The deck is the turning platform on which a warehouse robot carries a rack of 150 kg. The rack rests on four rubber pads.

Datum: turning axis and the top face of the gear ring below, mm.
- Gear ring: 202 to 228 across, eight M6 threads on a circle of 216, the first at 22.5°.
- Pads: each held by six barbed studs 8 across that grip a 5.5 thick skin. For the front pad they are at (±40, 130), (±35, 200), (±112, 185); the others follow by quarter turns.
- A cap 128 across stands still in the middle, reaching from 1.5 to 9.5.
- The drive and its hood reach up to −3; stay above −2.5. The top must not pass 10.
- Plan: within a radius of 320.
- The load's centre may be 50 off the axis.
- Hands touch its edges.

300 a year, indoors.

With the load 50 mm off centre, one pad carries about 590 N at a radius near 165 mm. At the edge of the hub, 124 mm out, that makes 24 N m. A 250 mm width of 5.5 mm skin takes it at 24 000 / 1260 = 19 MPa, so most of the 10 mm plate can be hollowed from below.

The 6061-T6 plate, 590 × 450 mm, is laser-cut oversize and then milled on a vacuum plate. Pockets 4.5 mm deep leave the skin that the studs grip and give their barbs room. A 14 mm rim, 12 mm ribs and a solid hub remain.

A recess 1.5 mm deep fits over the gear ring and centres the deck. Eight countersunk screws sit flush, so the pads can lie over them. The 138 mm bore leaves 5 mm round the still cap. Above, the outer edge is bevelled 4 mm; below, edges are broken 0.4 mm for hands. Anodising protects the surface.

CAD program (CadQuery, mm):

```python
"""Deck. Its underside is z = 0; the brief's datum, the top face of the gear ring, is at z = 1.5."""

import math
import cadquery as cq

EDGE_BREAK = 0.4  # on the cut edges that a hand meets
DECK_R = 295
DECK_W = 225
DECK_CORNER = 30
DECK_T = 10
DECK_BEVEL = 4
DECK_BORE = 138
PAD_STUD_D = 8
PAD_STUD_AT = ((40, 130), (35, 200), (112, 185))
POCKET_DEPTH, POCKET_RIM, POCKET_HUB_R, POCKET_RIB, POCKET_CORNER, DECK_RECESS = 4.5, 14, 124, 12, 12, 1.5  # underside
LEAD_IN = 0.5
GEAR_BOSS = (202, 228)
DECK_SCREW_R = 108
CLEAR = {3: 3.4, 4: 4.5, 5: 5.5, 6: 6.6, 8: 9}
SINK = {3: 6.8, 4: 9, 6: 13.5, 8: 18}  # for ISO 10642 heads
SIDES = (1, -1)

PAD_STUDS = [(s * x, y) for x, y in PAD_STUD_AT for s in SIDES]
STUD_HOLES = [p for x, y in PAD_STUDS for p in ((x, y), (-y, x), (-x, -y), (y, -x))]


def plan(radius, half_width, corner, thickness):
    """The deck's blank: two arcs, two flat sides and four round corners."""
    return (
        cq.Workplane("XY")
        .circle(radius)
        .extrude(thickness)
        .intersect(cq.Workplane("XY").box(2 * half_width, 2 * radius + 2, 4 * thickness))
        .edges("|Z")
        .fillet(corner)
    )


def deck_pockets():
    diagonal = math.degrees(math.acos((DECK_W - POCKET_RIM) / (DECK_R - POCKET_RIM)))
    pockets = (
        cq.Workplane("XY")
        .circle(DECK_R - POCKET_RIM)
        .circle(POCKET_HUB_R)
        .extrude(POCKET_DEPTH)
        .intersect(cq.Workplane("XY").box(2 * (DECK_W - POCKET_RIM), 2 * DECK_R, 4 * POCKET_DEPTH))
    )
    rib = cq.Workplane("XY").box(2 * DECK_R, POCKET_RIB, 4 * POCKET_DEPTH)
    for angle in (0, diagonal, 90, -diagonal):
        pockets = pockets.cut(rib.rotate((0, 0, 0), (0, 0, 1), angle))
    return pockets.edges("|Z").fillet(POCKET_CORNER)


part = (
    plan(DECK_R, DECK_W, DECK_CORNER, DECK_T)
    .faces(">Z")
    .edges()
    .chamfer(DECK_BEVEL)
    .faces(">Z")
    .workplane(origin=(0, 0, DECK_T))
    .cskHole(DECK_BORE, DECK_BORE + 2 * (DECK_BEVEL - 1), 90)
    .cut(deck_pockets())
    .cut(cq.Workplane("XY").circle(GEAR_BOSS[1] / 2 + 0.15).extrude(DECK_RECESS))
)

reach = DECK_BORE / 2 + 1
bore = part.edges(
    cq.selectors.BoxSelector(
        (-reach, -reach, DECK_RECESS - 0.5), (reach, reach, DECK_RECESS + 0.5), boundingbox=True
    )
)
part = part.edges("<Z").add(bore).chamfer(EDGE_BREAK)

result = (
    part.faces(">Z")
    .workplane(origin=(0, 0, DECK_T))
    .polarArray(DECK_SCREW_R, 22.5, 360, 8)
    .cskHole(CLEAR[6], SINK[6], 90)
    .faces(">Z")
    .workplane(origin=(0, 0, DECK_T))
    .pushPoints(STUD_HOLES)
    .cskHole(PAD_STUD_D, PAD_STUD_D + 2 * LEAD_IN, 90)
)
```
